Design the frame of a toy robot's head: it hinges on the neck, carries a tray with a solar panel and shows two eyes. 100,000 a year.

Datum: the middle of the hinge axis; x forward, z up, in mm.

- Neck: 10 wide at the hinge. The frame swings 45 degrees round it.
- Ears: one at each side, seated 18.6 from the middle. Each has a peg on the hinge axis: a hexagon, 4 across flats and 4 long, then a 3.2 round pivot that goes on into the neck. Ears and frame turn together.
- Tray: its flat underside lies at z = 3.9 and ends in front at x = 21.1. Two round 4.5 pegs come down at x = 10.2 and 17, with hooks that catch 4.7 deep.
- Pupils: two tabs hang from the tray, 9.5 each side of the middle, 6.6 wide and 1.3 thick, with their front at x = 21 and their ends at z = -1. They must be seen from the front.
- Pressing the tray on takes up to 12 N a peg.

The hinge bar is 7.4 mm thick and runs 18.6 mm to each side. It is parted by 10.4 mm in the middle, so the neck has 0.2 mm a side. Each end has a hexagonal bore with 0.1 mm of clearance and three ribs that grip the ear's peg, then a 3.4 mm bore for the pivot.

A plate at the tray's level runs forward from the bar. Under it a boss holds both tray sockets, so the push of 12 N a peg goes into one solid rib.

The eyes are short tubes with a 6.4 mm opening, 19 mm apart, centred at z = 2.3, so that the tabs reach down to the opening's lower edge. Their rings start at x = 21.3, just ahead of the tabs. They rise past the tray's front edge and clear it by 0.2 mm. Behind them hollow pods with 1.3 mm walls leave room for the tabs from above.

It is one ABS moulding, parted through the eyes' axes. One slide forms both eye rings from the front, and two more the ears' bores.

The model, in FreeCAD:

```python
"""Eye frame."""

import math

import FreeCAD as App
import Part
from FreeCAD import Vector


def polar(length, angle):
    """The point at that length and angle from the origin."""
    return (length * math.cos(math.radians(angle)), length * math.sin(math.radians(angle)))


def lean(height, angle=1):
    """What a drafted wall loses over its height."""
    return height * math.tan(math.radians(angle))


DRAFT, RIB_DRAFT = 1, 0.8
PEG, PEG_LENGTH, FIT = 4.5, 6, 0.05  # a fixed peg is round or hexagonal and slides into its socket
SOCKET, SOCKET_BOSS = PEG + FIT, 7
CATCH = 1.3
BORE_LENGTH = PEG_LENGTH - CATCH
GRIP_ROOM, GRIP_RIB, GRIP_LENGTH, CRUSH = 0.1, 0.8, 2, 0.04
RUN = 0.2  # clearance of a turning pin
PLAY = 0.15  # end play at each face
LEAD_IN = 0.3
SMALL_HEX = 4
CHEEKS = 10
CHEEK_GAP = 4.2
PIVOT = 3.2
TRAY_UNDER = 3.9
TRAY_PEGS = (10.2, 17)
BAR_RADIUS, BAR_END, BAR_GAP, BAR_NOTCH = 3.7, 18.6, CHEEKS + 0.4, 6.2
EYE_PITCH, EYE_LEVEL, EYE_FACE = 19, 2.3, 24.8
BEZEL, BEZEL_BACK, BEZEL_CONE, EYE_BORE, BEZEL_FLUTES, BEZEL_FLUTE = 11.2, 21.3, 0.6, 6.4, 8, (2, 0.35)
BEZEL_CHAMFER = 0.8
POD_RADIUS, POD_LENGTH, POD_WALL = 4.9, 14, 1.3
POD_FLUTES, POD_FLUTE_DEPTH = (22, 46), 0.35  # degrees below the eye's axis
EAR_HEX_LENGTH = 4


def hexagon(flats, z=0):
    """The outline of a hexagon at that height, with a corner on +x."""
    radius = flats / 2 / math.cos(math.radians(30))
    points = [Vector(*polar(radius, 60 * i), z) for i in range(6)]
    return Part.makePolygon(points + points[:1])


def slot(start, end, width, z):
    """The outline of a slot along x, between those centres."""
    r = width / 2
    return Part.Wire([
        Part.LineSegment(Vector(start, -r, z), Vector(end, -r, z)).toShape(),
        Part.Arc(Vector(end, -r, z), Vector(end + r, 0, z), Vector(end, r, z)).toShape(),
        Part.LineSegment(Vector(end, r, z), Vector(start, r, z)).toShape(),
        Part.Arc(Vector(start, r, z), Vector(start - r, 0, z), Vector(start, -r, z)).toShape(),
    ])


def hex_socket(flats, depth):
    bore = Part.Face(hexagon(flats)).extrude(Vector(0, 0, -depth))
    mouth = Part.makeLoft([hexagon(flats + 2 * LEAD_IN), hexagon(flats, -LEAD_IN)], True, True)
    return bore.fuse(mouth)


def post(diameter, height):
    """A drafted post that hangs from z = 0 and has that diameter at its tip."""
    return Part.makeCone(diameter / 2, diameter / 2 + lean(height, RIB_DRAFT), height, Vector(0, 0, -height))


def kit_socket():
    """The cutter for a fixed peg's socket, down from z = 0: a lead-in and the drafted bore."""
    length = BORE_LENGTH - LEAD_IN
    mouth = SOCKET / 2 + lean(length, RIB_DRAFT)
    bore = Part.makeCone(SOCKET / 2, mouth, length, Vector(0, 0, -BORE_LENGTH))
    lead_in = Part.makeCone(mouth, mouth + LEAD_IN, LEAD_IN, Vector(0, 0, -LEAD_IN))
    return bore.fuse(lead_in)


def grip_ribs(across, length=GRIP_LENGTH):
    """Three ribs on z = 0, for the bore of a piece that is pushed on a peg of that size."""
    radius = (across + GRIP_RIB) / 2 - CRUSH
    return Part.makeCompound([
        Part.makeCylinder(GRIP_RIB / 2, length, Vector(*polar(radius, angle), 0)) for angle in (90, 210, 330)
    ])


def pod(inset=0):
    """The lower half of an eye's bullet-shaped housing, on the eye's axis."""
    length, radius = POD_LENGTH - inset, POD_RADIUS - inset
    centre = Vector(BEZEL_BACK, 0, 0)
    tip = Vector(BEZEL_BACK - length, 0, 0)
    rim = Vector(BEZEL_BACK, radius, 0)
    profile = Part.Wire([
        Part.ArcOfEllipse(Part.Ellipse(centre, length, radius), math.pi / 2, math.pi).toShape(),
        Part.LineSegment(tip, centre).toShape(),
        Part.LineSegment(centre, rim).toShape(),
    ])
    return Part.Face(profile).revolve(Vector(0, 0, 0), Vector(-1, 0, 0), 180)


def pod_flutes():
    """The cutter for the flutes along both sides of a pod."""
    flutes = []
    for angle in POD_FLUTES:
        y, z = polar(POD_RADIUS - POD_FLUTE_DEPTH, -angle)
        corner = Vector(BEZEL_BACK - POD_LENGTH / 2, y, z - POD_WALL)
        flute = Part.makeBox(POD_LENGTH / 2, POD_WALL, POD_WALL, corner)
        flutes += [flute, flute.mirror(Vector(0, 0, 0), Vector(0, 1, 0))]
    return Part.makeCompound(flutes)


def bar_bore():
    """The cutter for an ear's peg, down from z = 0."""
    bore = hex_socket(SMALL_HEX + GRIP_ROOM, EAR_HEX_LENGTH + 2 * PLAY)
    ribs = grip_ribs(SMALL_HEX, 2 * PLAY + LEAD_IN + GRIP_LENGTH)
    ribs.translate(Vector(0, 0, -EAR_HEX_LENGTH - 2 * PLAY))
    pivot = post(PIVOT + RUN, BAR_END - EAR_HEX_LENGTH - CHEEK_GAP)
    pivot.translate(Vector(0, 0, -EAR_HEX_LENGTH))
    return bore.cut(ribs).fuse(pivot)


def make_bezel():
    """A fluted bezel, on the eye's axis."""
    start, full = BEZEL_BACK, BEZEL_BACK + BEZEL_CONE
    points = [Vector(x, y, 0) for x, y in (
        (start, EYE_BORE / 2), (EYE_FACE - LEAD_IN, EYE_BORE / 2), (EYE_FACE, EYE_BORE / 2 + LEAD_IN),
        (EYE_FACE, BEZEL / 2 - BEZEL_CHAMFER), (EYE_FACE - BEZEL_CHAMFER, BEZEL / 2), (full, BEZEL / 2),
        (start, POD_RADIUS + LEAD_IN))]
    ring = Part.Face(Part.makePolygon(points + points[:1])).revolve(Vector(0, 0, 0), Vector(1, 0, 0), 360)
    width, depth = BEZEL_FLUTE
    flutes = []
    for i in range(BEZEL_FLUTES):
        flute = Part.makeBox(EYE_FACE, 2 * depth, width, Vector(full, BEZEL / 2 - depth, -width / 2))
        flute.rotate(Vector(0, 0, 0), Vector(1, 0, 0), (i + 0.5) * 360 / BEZEL_FLUTES)
        flutes.append(flute)
    return ring.cut(Part.makeCompound(flutes))


def make_eye_frame():
    """The origin is the middle of the hinge."""
    plate = TRAY_UNDER - EYE_LEVEL
    eyes = [Vector(0, side * EYE_PITCH / 2, EYE_LEVEL) for side in (-1, 1)]

    # Cross bar and top plate, parted for the neck
    half = BAR_RADIUS + lean(EYE_LEVEL)
    points = [Vector(x, -BAR_END, z) for x, z in (
        (BAR_RADIUS, 0), (half, EYE_LEVEL), (half, TRAY_UNDER),
        (-half, TRAY_UNDER), (-half, EYE_LEVEL), (-BAR_RADIUS, 0))]
    underside = Part.Arc(points[-1], Vector(0, -BAR_END, -BAR_RADIUS), points[0]).toShape()
    profile = Part.Wire(Part.makePolygon(points).Edges + [underside])
    part = Part.Face(profile).extrude(Vector(0, 2 * BAR_END, 0))

    width = EYE_PITCH + 2 * POD_RADIUS + 2 * LEAD_IN
    part = part.fuse(Part.makeBox(BEZEL_BACK, width, plate, Vector(0, -width / 2, EYE_LEVEL))).removeSplitter()

    loss = lean(2 * TRAY_UNDER, DRAFT)
    x_low, x_high = BAR_NOTCH, BAR_NOTCH - loss
    y_low, y_high = BAR_GAP / 2 + loss, BAR_GAP / 2
    notch = Part.makeWedge(-x_low, -TRAY_UNDER, -y_low, -y_high, -x_high,
                           x_low, TRAY_UNDER, y_low, y_high, x_high)
    notch.rotate(Vector(0, 0, 0), Vector(1, 0, 0), 90)
    part = part.cut(notch)

    for side in (-1, 1):
        bore = bar_bore()
        bore.rotate(Vector(0, 0, 0), Vector(1, 0, 0), -90 * side)
        bore.translate(Vector(0, side * BAR_END, 0))
        part = part.cut(bore)

    # Eyes: a hollow pod behind a fluted bezel
    bezel = make_bezel()
    length, radius = POD_LENGTH - POD_WALL, POD_RADIUS - POD_WALL
    ellipse = Part.Ellipse(Vector(BEZEL_BACK, 0, 0), length, radius)
    outline = Part.Wire([
        Part.ArcOfEllipse(ellipse, math.pi / 2, 3 * math.pi / 2).toShape(),
        Part.LineSegment(Vector(BEZEL_BACK, -radius, 0), Vector(BEZEL_BACK, radius, 0)).toShape(),
    ])
    opening = Part.Face(outline).extrude(Vector(0, 0, plate))
    for eye in eyes:
        part = part.fuse(pod().translated(eye))
        part = part.cut(pod_flutes().translated(eye))
        part = part.fuse(bezel.translated(eye))
        part = part.cut(pod(POD_WALL).translated(eye))
        part = part.cut(opening.translated(eye))

    # Sockets for the tray
    height = BORE_LENGTH - plate
    boss = Part.makeLoft([
        slot(*TRAY_PEGS, SOCKET_BOSS, EYE_LEVEL),
        slot(*TRAY_PEGS, SOCKET_BOSS - 2 * lean(height, RIB_DRAFT), EYE_LEVEL - height),
    ], True, True)
    part = part.fuse(boss).removeSplitter()
    for x in TRAY_PEGS:
        part = part.cut(kit_socket().translated(Vector(x, 0, TRAY_UNDER)))
    return part


result = make_eye_frame()
Part.show(result)
```
